- Turns a mannequin on its post, 95° each way from the middle, at 30°/s.
- Datum: the turning axis and the wheel's underside. Angles run from the figure's left, anticlockwise seen from above, with the figure in its middle position.
- Driven by a pinion of module 2 with 30 teeth, 12 mm wide, its axis 210 mm from the datum. Torque at the wheel: 65 N m rated, 190 peak.
- Below: a turned disc, 113.95 mm across and 7 mm thick, on a bearing ring with ten M5 threads on a 97 mm circle. The disc sets the wheel's centre.
- Above: the post's 160 mm flange, with six M10 screws on a 130 mm circle, the first at 30°.
- A fixed 8 mm inductive sensor, at 240° and 99 mm from the axis above the wheel, must tell which half of the turn the figure is in.
- A stop at each end meets something under the wheel, 165 mm from the axis. The two stops lie evenly about 162°.
- Ten a year.

The centre distance and pinion give 180 teeth: 2 × (180 + 30) / 2 = 210 mm. The blank is laser-cut from 10 mm S235; then a 114 mm seat is milled 1 mm deep in the underside and the teeth are hobbed about it, so teeth and bearing share one centre.

Peak tooth force is 190 / 0.18 = 1,056 N. With a form factor of 0.47 the root sees 1,056 / (10 × 2 × 0.47) = 112 MPa, about half the yield. The 10 mm also gives the M10 screws a full diameter of thread.

A curved slot, 16 mm wide, starts at the middle position and runs on for 114°, past the 95° stop. The sensor sees metal on one side of the turn and a gap on the other.

An M8 thread at 165 mm takes the screw whose head meets the stops. Twelve 54 mm holes lighten the web, and the thread lies between two of them.

The model, in CadQuery:

```python
"""Turn wheel, drawn at its height in the robot: z = 0 is the floor, and the wheel's underside lies at z = 60. +x is the figure's left."""

import math
import cadquery as cq

CLEARANCE = {3: 3.4, 4: 4.5, 5: 5.5, 6: 6.6, 8: 9, 10: 11}
SUNK = 2.24  # ISO 10642: head over thread diameter
RECESS = 2
SPOT = 1


def polar(radius, angle):
    a = math.radians(angle)
    return radius * math.cos(a), radius * math.sin(a)


class BASE_RING:
    """A bolted crossed-roller ring."""
    width = 22
    holes = 10
    inner_circle = 97
    m = 5


PLATE_Z = 22
PLATE_T = 12
PLATE_TOP = PLATE_Z + PLATE_T
MODULE = 2
WHEEL_TEETH = 180
BACKLASH = 0.15
SPACER_T = 7
BEARING_SPACER_D = 114
WHEEL_BORE = 70
WHEEL_T = 10
WHEEL_Z = PLATE_TOP - RECESS + BASE_RING.width + SPACER_T - SPOT
DOG_R = 165
DOG_ANGLE = 162
HOME_R = 99
HOME_ANGLE = 240
HOME_SLOT = 16
HOME_SWEEP = 105


def gear_outline(teeth):
    """Involute teeth of 20 degrees, one of them centred on +x."""
    pitch = MODULE * teeth / 2
    base, root, tip = pitch * math.cos(math.radians(20)), pitch - 1.25 * MODULE, pitch + MODULE
    involute = lambda r: math.tan(math.acos(base / r)) - math.acos(base / r) if r > base else 0
    half = lambda r: (math.pi * MODULE / 2 - BACKLASH) / (2 * pitch) + involute(pitch) - involute(r)
    at = lambda r, a: cq.Vector(r * math.cos(a), r * math.sin(a), WHEEL_Z)
    edges = []
    for k in range(teeth):
        a, b = 2 * math.pi * k / teeth, 2 * math.pi * (k + 1) / teeth
        edges += [
            cq.Edge.makeThreePointArc(*[at(r, a - half(r)) for r in (root, pitch, tip)]),
            cq.Edge.makeLine(at(tip, a - half(tip)), at(tip, a + half(tip))),
            cq.Edge.makeThreePointArc(*[at(r, a + half(r)) for r in (tip, pitch, root)]),
            cq.Edge.makeLine(at(root, a + half(root)), at(root, b - half(root))),
        ]
    return cq.Wire.assembleEdges(edges)


toothed = True

blank = cq.Workplane("XY", origin=(0, 0, WHEEL_Z))
if toothed:
    blank = blank.add(gear_outline(WHEEL_TEETH)).toPending()
else:
    blank = blank.circle(MODULE * (WHEEL_TEETH / 2 + 1))

wheel = (
    blank.extrude(WHEEL_T)
    .faces(">Z").workplane(origin=(0, 0, 0))
    .hole(WHEEL_BORE)
    .faces(">Z").workplane(origin=(0, 0, 0))
    .polarArray(141, DOG_ANGLE + 15, 360, 12)
    .circle(27)
    .cutThruAll()
)

# Home slot
home_start = HOME_ANGLE + math.degrees(HOME_SLOT / 2 / HOME_R)
home_middle = home_start + HOME_SWEEP / 2
home_end = home_start + HOME_SWEEP
inner, outer = HOME_R - HOME_SLOT / 2, HOME_R + HOME_SLOT / 2
home_slot = (
    cq.Workplane("XY", origin=(0, 0, WHEEL_Z))
    .moveTo(*polar(outer, home_start))
    .threePointArc(polar(outer, home_middle), polar(outer, home_end))
    .tangentArcPoint(polar(inner, home_end), relative=False)
    .threePointArc(polar(inner, home_middle), polar(inner, home_start))
    .tangentArcPoint(polar(outer, home_start), relative=False)
    .close()
    .extrude(WHEEL_T)
)
wheel = wheel.cut(home_slot)

# Seat of the bearing spacer
wheel = wheel.cut(
    cq.Workplane("XY", origin=(0, 0, WHEEL_Z)).circle(BEARING_SPACER_D / 2).extrude(SPOT)
)

# Wheel bolts, flange bolts and dog bolt
wheel = (
    wheel.faces(">Z").workplane(origin=(0, 0, 0))
    .polarArray(BASE_RING.inner_circle / 2, 0, 360, BASE_RING.holes)
    .cskHole(CLEARANCE[BASE_RING.m], SUNK * BASE_RING.m, 90)
    .faces(">Z").workplane(origin=(0, 0, 0))
    .polarArray(65, 30, 360, 6)
    .hole(10)
    .faces(">Z").workplane(origin=(0, 0, 0))
    .pushPoints([polar(DOG_R, DOG_ANGLE)])
    .hole(8)
)

result = wheel
```
